On each cheek of a robot's wrist an opening must be closed, over the drive belt on one side and the motor's plug on the other. Measured from the wrist axis, the opening is a round of radius 46.5 that runs back, up to 88 mm high, to 162.6 mm, with its two rear corners cut off at a slant. The flat cheek around it is 106 mm high, ends in a half round of radius 53 and reaches back to 174 mm. Round the opening a seat for the cover is sunk 3 mm into the cheek: 100.6 mm high, with a round end of radius 50.3, a straight rear edge at 164.3 mm and rear corners of radius 5.8. Nothing loads the cover but a knock. It comes off for service, in dust and oil mist, and 80 are needed a year.

Since both openings are alike and symmetrical about the forearm's line, one flat plate serves either side. It is 100 mm high with a round end of radius 50, so it overlaps the round of the opening by 3.5 mm and stays inside the cheek's edge. With its rear edge at 164 mm and rear corners of radius 5.5, it lies flush in its seat with a gap of 0.3 mm all round.

Four M6 screws hold it. Two go where the opening's rear corners are cut off, 157 mm behind the axis and 43.5 to each side, because there is metal there. The other two stand 27 mm behind the axis.

At 3 mm in 5052 it takes a knock without folding into the belt. It is laser cut complete with its 6.6 mm holes, deburred and anodised black. It has no gasket, so it keeps out fingers and chips but not fine mist.

The part in CadQuery (millimetres):

```python
"""Wrist cover."""

import cadquery as cq


def both_sides(points):
    return [(p[0], side * p[1]) for p in points for side in (1, -1)]


CLEARANCE = {3: 3.4, 4: 4.5, 5: 5.5, 6: 6.6, 8: 9, 10: 11, 12: 13.5, 16: 18.5}

WRIST_COVER_T, WRIST_COVER_R, WRIST_COVER_REAR = 3, 50, -164
WRIST_COVER_SCREWS = both_sides([(-157, 43.5), (-27, 43.5)])

result = (
    cq.Workplane("XY")
    .moveTo(WRIST_COVER_REAR, -WRIST_COVER_R)
    .lineTo(0, -WRIST_COVER_R)
    .threePointArc((WRIST_COVER_R, 0), (0, WRIST_COVER_R))
    .lineTo(WRIST_COVER_REAR, WRIST_COVER_R)
    .close()
    .extrude(WRIST_COVER_T)
    .edges("|Z and <X")
    .fillet(5.5)
    .faces(">Z")
    .workplane(origin=(0, 0, WRIST_COVER_T))
    .pushPoints(WRIST_COVER_SCREWS)
    .hole(CLEARANCE[6])
)
```
